This part is the floor, front panel and rear panel of a 12 kg bench liquid filler; 300 a year. Origin: bench, mid-width, front face; x right, y back, z up; mm.
- Cover, 247 wide inside, underside z 270.5, corner radius 13.5. M5 screws each side at (y,z) (50,46), (328,46), (14,197), (364,197).
- M5 feet, 32 high: x ±101, y 24 and 354.
- Front, as (x,z): 81×24 window (43,225); 13 mm keys x 13, 33, 53, 73, z 201; 22 mm switches x 1, 48, 95, z 82; 9 mm potentiometer (−46,82), lug 10.5 above; 12 mm socket (−95,230); 27×47 mains inlet (−95,92), M3 screws 20 either side.
- Rear face, y 378: 57 mm square motor at (−25.8,200) passes through; its 95 mm round housing outside takes M5 screws on radius 40, above, below and beside.
- Cooling air enters from below.

Floor and both panels are one piece of 1.5 mm 304 sheet, laser cut and folded, so 300 a year need no press tool and spills do no harm to a bare surface.

It is 246.5 mm wide, 0.25 mm a side inside the cover. Flanges 22 mm deep run along the floor's sides and round the panels. They stiffen the sheet and give the cover's screws something to hold. They stop short of the cover's round top corners, and the floor's corners are relieved so that the folds don't collide.

Cover and foot holes are 7.2 mm, for the pilots of M5 weld nuts, since 1.5 mm is too thin to tap. The window opening has 0.25 mm a side, and the key holes are 14.5 mm.

The motor passes through a 59 mm square opening, which the round housing covers completely. Ten 4 × 40 mm slots near the back of the floor let air in.

CAD program (FreeCAD, mm):

```python
"""Chassis."""

import FreeCAD as App
import Part
from FreeCAD import Vector

CASE_W, CASE_D, CASE_H = 250, 378, 240
FOOT_H = 32
FOOT_INSET = 24
SHEET, BEND_R, FLANGE, SEAM = 1.5, 1.5, 22, 0.5
COVER_R = 15
SCREW_INSET, LOW_SCREW_Y, HIGH_SCREW_Z = 14, 50, 197
SLOT_SIZE = (40, 4)
SLOT_PITCH = 10
SLOTS = 10
SLOT_Y = 320
TOP_Z = FOOT_H + CASE_H
WINDOW_AT = (43, 225)
WINDOW_SIZE = (75, 18)
WINDOW_LAP = 3
KEY_Z, KEY_PITCH, KEY_D = 201, 20, 13
CONTROL_X, CONTROL_Z, CONTROL_PITCH = -46, 82, 47
CONTROL_HOLE = 22.3
INLET_AT = (-95, 92)
INLET_BODY = (27, 47)
INLET_PITCH = 40
SOCKET_Z = 230
DIAL_HOLE = 9.3
POT_LUG = (0, 10.5)  # keeps the potentiometer from turning
PUMP_X, PUMP_Z = -36, 200
MODULE = 2
TEETH = 10
SHIFT = 0.1
CENTRES = MODULE * (TEETH + 2 * SHIFT)
BELL_SCREW_R = 40
MOTOR_W = 57

SOCKET = (INLET_AT[0], SOCKET_Z)
DIAL, STOP, SELECTOR, START = ((CONTROL_X + i * CONTROL_PITCH, CONTROL_Z) for i in range(4))
KEYS = [(WINDOW_AT[0] + (i - 1.5) * KEY_PITCH, KEY_Z) for i in range(4)]
INLET_SCREWS = [(INLET_AT[0] + side * INLET_PITCH / 2, INLET_AT[1]) for side in (-1, 1)]
COVER_SCREWS = [(y, z) for inset, z in ((LOW_SCREW_Y, FOOT_H + SCREW_INSET), (SCREW_INSET, HIGH_SCREW_Z))
                for y in (inset, CASE_D - inset)]
BELL = (PUMP_X + CENTRES / 2, 0, PUMP_Z)


def drill(points, d, y=0):
    """Holes through the front panel."""
    return [Part.makeCylinder(d / 2, SHEET, Vector(x, y, z), Vector(0, 1, 0)) for x, z in points]


def rounded(centre, size, r, y=0, depth=SHEET):
    """Block along Y with rounded corners."""
    (x, z), (w, h) = centre, size
    block = Part.makeBox(w, depth, h, Vector(x - w / 2, y, z - h / 2))
    edges = [e for e in block.Edges if abs(e.tangentAt(e.FirstParameter).y) > 0.9]
    return block.makeFillet(r, edges)


def slot(x, y, z):
    """Slot along Y through the bottom."""
    r = SLOT_SIZE[1] / 2
    s = SLOT_SIZE[0] / 2 - r
    a, b = Vector(x + r, y - s, z), Vector(x + r, y + s, z)
    c, d = Vector(x - r, y + s, z), Vector(x - r, y - s, z)
    outline = Part.Wire([
        Part.LineSegment(a, b).toShape(),
        Part.Arc(b, Vector(x, y + s + r, z), c).toShape(),
        Part.LineSegment(c, d).toShape(),
        Part.Arc(d, Vector(x, y - s - r, z), a).toShape(),
    ])
    return Part.Face(outline).extrude(Vector(0, 0, SHEET))


width, height, bend = CASE_W - 2 * SHEET - SEAM, CASE_H - SHEET - SEAM, BEND_R + SHEET
inside = Part.makeBox(
    width - 2 * SHEET, CASE_D - 2 * SHEET, height - 2 * SHEET,
    Vector(-width / 2 + SHEET, SHEET, FOOT_H + SHEET),
)
inside = inside.makeFillet(BEND_R, inside.Edges)
part = Part.makeBox(width, CASE_D, height, Vector(-width / 2, 0, FOOT_H))
part = part.makeFillet(bend, part.Edges).cut(inside)
part = part.cut(
    Part.makeBox(CASE_W, CASE_D - 2 * FLANGE, CASE_H, Vector(-CASE_W / 2, FLANGE, FOOT_H + FLANGE))
)

# mitres and corner reliefs
for x in (-width / 2, width / 2 - bend):
    for y, turn in ((0, 45), (CASE_D, -45)):
        reach = bend + SEAM
        relief = Part.makeBox(bend, 2 * reach, 2 * reach, Vector(x, y - reach, FOOT_H - reach))
        mitre = Part.makeBox(bend, 4 * FLANGE, SEAM, Vector(x, y - 2 * FLANGE, FOOT_H - SEAM / 2))
        mitre.rotate(Vector(x, y, FOOT_H), Vector(1, 0, 0), turn)
        part = part.cut(relief).cut(mitre)

# the flanges stop short of the cover's corners
kept = rounded((0, FOOT_H + height / 2), (width - 2 * bend, height - 2 * bend), 7, depth=CASE_D)
for x in (-CASE_W / 2, CASE_W / 2):
    corner = Part.makeBox(2 * COVER_R, CASE_D, 2 * COVER_R, Vector(x - COVER_R, 0, TOP_Z - COVER_R))
    part = part.cut(corner.cut(kept))

window = rounded(WINDOW_AT, [size + 2 * WINDOW_LAP + SEAM for size in WINDOW_SIZE], 2)
inlet = rounded(INLET_AT, [size + 1 for size in INLET_BODY], 1)
part = part.cut(window).cut(inlet)

# the bell housing covers the motor's opening
back = CASE_D - SHEET
motor = rounded((BELL[0], BELL[2]), (MOTOR_W + 2, MOTOR_W + 2), 2, y=back)
bell_screws = drill(
    [(BELL[0] + i * BELL_SCREW_R, BELL[2] + j * BELL_SCREW_R) for i, j in ((1, 0), (0, 1), (-1, 0), (0, -1))],
    5.5, y=back,
)
part = part.cut(motor).cut(bell_screws)

air_vent = [slot((i - (SLOTS - 1) / 2) * SLOT_PITCH, SLOT_Y, FOOT_H) for i in range(SLOTS)]
part = part.cut(air_vent)

part = part.cut(
    drill([STOP, SELECTOR, START], CONTROL_HOLE)
    + drill([DIAL], DIAL_HOLE)
    + drill([(DIAL[0] + POT_LUG[0], DIAL[1] + POT_LUG[1])], 3)
    + drill([SOCKET], 12.3)
    + drill(KEYS, KEY_D + 1.5)
    + drill(INLET_SCREWS, 3.4)
)

# for the pilots of DIN 929 M5 weld nuts
feet = [
    Part.makeCylinder(7.2 / 2, 2 * SHEET + SEAM, Vector(x, y, FOOT_H))
    for x in (-CASE_W / 2 + FOOT_INSET, CASE_W / 2 - FOOT_INSET)
    for y in (FOOT_INSET, CASE_D - FOOT_INSET)
]
cover_screws = [
    Part.makeCylinder(7.2 / 2, CASE_W, Vector(-CASE_W / 2, y, z), Vector(1, 0, 0)) for y, z in COVER_SCREWS
]

result = part.cut(feet).cut(cover_screws).removeSplitter()
Part.show(result)
```
